The palm side of a toy robot's left hand, a half-closed fist that carries nothing, closes against the back of the hand. Measure down from the wrist pin, forward and rearward from the middle of the hand, and sideways from the plane between the halves. The back has a 5 mm screw boss 20 mm down and 1.5 mm rearward, ending 2.4 mm short of the plane, and a 2.75 mm locating hole 15 mm down and 9 mm rearward. Its four knuckles, 7.8 mm thick at 7.3 mm pitch, meet the plane 34 mm down. The thumb sits 14.6 mm down and 9.4 mm forward, on a face 6.4 mm from the plane, with a 5 mm square spigot 3.6 mm long, standing on its corner, and a screw from inside. A 7 mm wide wedge on the forearm swings 25° each way, 5.6 to 9.4 mm below the pin, and must stop 4.4 mm from the pin's line. The robot's thigh passes 16 mm from the plane. Yearly number: 30,000.

Palm and fingertips can be one ABS moulding, because all four fingers point straight along the mould's pull. They start at 7.8 mm to carry on the line of the knuckles, taper, and are hollow, so they don't sink. The longest reaches 13 mm from the plane and, with the wrist straight, passes the thigh with 3 mm to spare. Bent inward by more than about 5°, it touches the thigh, so the wrist must be set straight before the arm swings past the leg.

A screw tube reaches over the back's boss and centres it, and a 2.6 mm peg in the locating hole stops the halves from turning about that one screw.

The thumb gets a round pad 9.6 mm across as a flat seat. A square socket of 5.15 mm keys it, with a floor of about 1.5 mm under the screw's head, which is out of sight once the hand is shut.

At the wrist, a notch 7.6 mm wide lets the forearm's wedge in, and its flank, 4.4 mm from the pin's line, ends the swing.

The model, in CadQuery:

```python
"""Left palm."""

from math import radians, sin, sqrt, tan
import cadquery as cq

DRAFT = 1.0
CLEAR_D = 2.7
WELL_D = 7.6
WELL_BORE = 5.0
WELL_FLOOR = 1.6
PEG_D = 2.6
WRIST_STOP = (7, 4.4)  # its width, and how far its flanks pass from the pin
PALM, HEEL_X = [(0, -7), (10, -7, 5), (15.5, -15, 8), (15.5, -34, 5), (0, -34)], -6.4
FINGER_R, FINGER_PITCH, KNUCKLE_Z, CURL_R = 3.9, 7.3, -28.5, 5.5
FINGER_LENGTHS = (12.4, 13, 12, 10.5)  # with the wrist straight, the hand passes the thigh by 3
PALM_SCREW, PALM_SEAT, PALM_PEG = (1.5, -20), 2.4, (9, -15)
THUMB = (-9.4, -14.6)
THUMB_BALL, THUMB_SPIGOT = 4.6, (5, 3.6)
FINGERS = [(k - 1.5) * FINGER_PITCH for k in range(4)]


def both(half):
    """An outline from its half, which starts and ends on the middle line. A corner there without a radius is no corner."""
    right = [p for p in half if p[0] or len(p) > 2]
    return right + [(-p[0], *p[1:]) for p in reversed(right) if p[0]]


def directions(points, i):
    """The directions from a corner to the one before it and to the one after it."""
    p = points[i]
    return (points[i - 1] - p).normalized(), (points[(i + 1) % len(points)] - p).normalized()


def inset(outline, by):
    """The convex outline with its edges moved inward."""
    points = [cq.Vector(p[0], p[1]) for p in outline]
    moved = []
    for i, p in enumerate(points):
        a, b = directions(points, i)
        q = p + (a + b) * (by / abs(a.cross(b).z))
        moved.append((q.x, q.y, *(r - by for r in outline[i][2:])))
    return moved


def contour(plane, outline):
    """The outline drawn on a workplane with lines and corner arcs."""
    points, corners = [cq.Vector(p[0], p[1]) for p in outline], []
    for i, p in enumerate(points):
        if len(outline[i]) > 2:
            r = outline[i][2]
            a, b = directions(points, i)
            half = a.getAngle(b) / 2
            corners.append((p + a * (r / tan(half)), p + (a + b).normalized() * (r / sin(half) - r), p + b * (r / tan(half))))
        else:
            corners.append((p,))
    start = corners[0][-1]
    wire = plane.moveTo(start.x, start.y)
    for corner in corners[1:] + corners[:1]:
        wire = wire.lineTo(corner[0].x, corner[0].y)
        if len(corner) > 1:
            wire = wire.threePointArc(corner[1], corner[2])
    return wire.close()


def prism(outline, h0, h1, draft=DRAFT):
    """The outline at x = h0, extruded to h1 and narrowing by the draft."""
    base = contour(cq.Workplane("YZ", origin=(h0, 0, 0)), outline)
    end = base.copyWorkplane(cq.Workplane("YZ", origin=(h1, 0, 0)))
    return contour(end, inset(outline, abs(h1 - h0) * tan(radians(draft)))).loft(ruled=True)


def spun(at, profile):
    """A profile of corners (x, r) or (x, r, radius), revolved about the line along x through a point."""
    return contour(cq.Workplane("XZ", origin=(0, *at)), profile).revolve(360, (0, 0), (1, 0))


def post(at, d, h0, h1, draft=0.6):
    """A round post or hole of diameter d at h0, narrowing toward h1 by the draft."""
    return spun(at, [(h0, 0), (h0, d / 2), (h1, d / 2 - abs(h1 - h0) * tan(radians(draft))), (h1, 0)])


def well_bore(at, seat, length=52):
    floor, r = seat - WELL_FLOOR, WELL_BORE / 2
    mouth = [(seat + 1.1, 0), (seat + 1.1, 2.8), (seat, 2.6), (seat, CLEAR_D / 2)]
    return spun(at, [*mouth, (floor, CLEAR_D / 2), (floor, r), (floor - length, r + length * tan(radians(0.6))), (floor - length, 0)])


def wrist_notch():
    """The forearm's stop swings in it."""
    width, flank = WRIST_STOP
    return cq.Workplane("XY", origin=(0, 0, -7.9)).box(2 * (flank + 0.03), width + 0.6, 3.8)


def hand(t=0.0):
    """The heel of the hand, or what lies at t under its surface. That runs on past the parting."""
    block = prism(inset(both(PALM), 0.3 + t), 1 if t else 0, HEEL_X + t).faces("<X").edges().fillet(2.4 - t)
    slope = cq.Plane(origin=(HEEL_X, 0, -15), xDir=(0, 1, 0), normal=(-1, 0, -0.54))
    return block.cut(cq.Workplane(slope).workplane(offset=-t).rect(100, 100).extrude(50))


def thumb_seat():
    """Where the head of the thumb's screw bears, inside the hand."""
    return HEEL_X + THUMB_SPIGOT[1] + WELL_FLOOR


def make_left_palm():
    tip_z, (across, depth) = KNUCKLE_Z - CURL_R, THUMB_SPIGOT

    # the shell of the heel and the fingers
    plate = cq.Workplane("YZ").center(0, (tip_z - 15) / 2).rect(2 * 14.7, -15 - tip_z).extrude(-1.7)
    y0, y1 = FINGERS[0], FINGERS[-1]
    bar = prism([(y0, tip_z - 1.2), (y1, tip_z - 1.2), (y1, tip_z + 1.2), (y0, tip_z + 1.2)], 0, -7)
    palm = hand().union(plate).union(bar)
    for y, reach in zip(FINGERS, FINGER_LENGTHS):
        palm = palm.union(spun((y, tip_z), [(0, 0), (0, FINGER_R), (-reach, 3.3, 3.2), (-reach - 0.01, 0)]))
    palm = palm.cut(hand(1.7))
    for y, reach in zip(FINGERS, FINGER_LENGTHS):
        palm = palm.cut(spun((y, tip_z), [(1, 0), (1, 2.2), (1.9 - reach, 1.7, 1.4), (1.8 - reach, 0)]))

    # the screw's well and the peg, ended inside the wall that they run into
    outside = cq.Workplane("YZ", origin=(-0.5, 0, 0)).rect(100, 100).extrude(-50).cut(hand(1.3))
    well = post(PALM_SCREW, WELL_D, PALM_SEAT + 1, PALM_SEAT - 10, -0.6)
    peg = post(PALM_PEG, PEG_D, 3, -8, -0.5)
    palm = palm.union(well.cut(outside)).union(peg.cut(outside))

    # the thumb's boss
    palm = palm.union(post(THUMB, 2 * THUMB_BALL + 0.4, thumb_seat(), HEEL_X))

    # the screw holes, the wrist's notch and the square seat of the thumb's spigot
    palm = palm.cut(well_bore(PALM_SCREW, PALM_SEAT)).cut(wrist_notch())
    palm = palm.cut(cq.Workplane("YZ", origin=(0, *THUMB)).circle(CLEAR_D / 2).extrude(HEEL_X))
    spigot = cq.Workplane("YZ", origin=(HEEL_X, *THUMB)).polygon(4, (across + 0.15) * sqrt(2)).extrude(depth + 0.1, taper=0.6)
    return palm.cut(spigot)


result = make_left_palm()
```
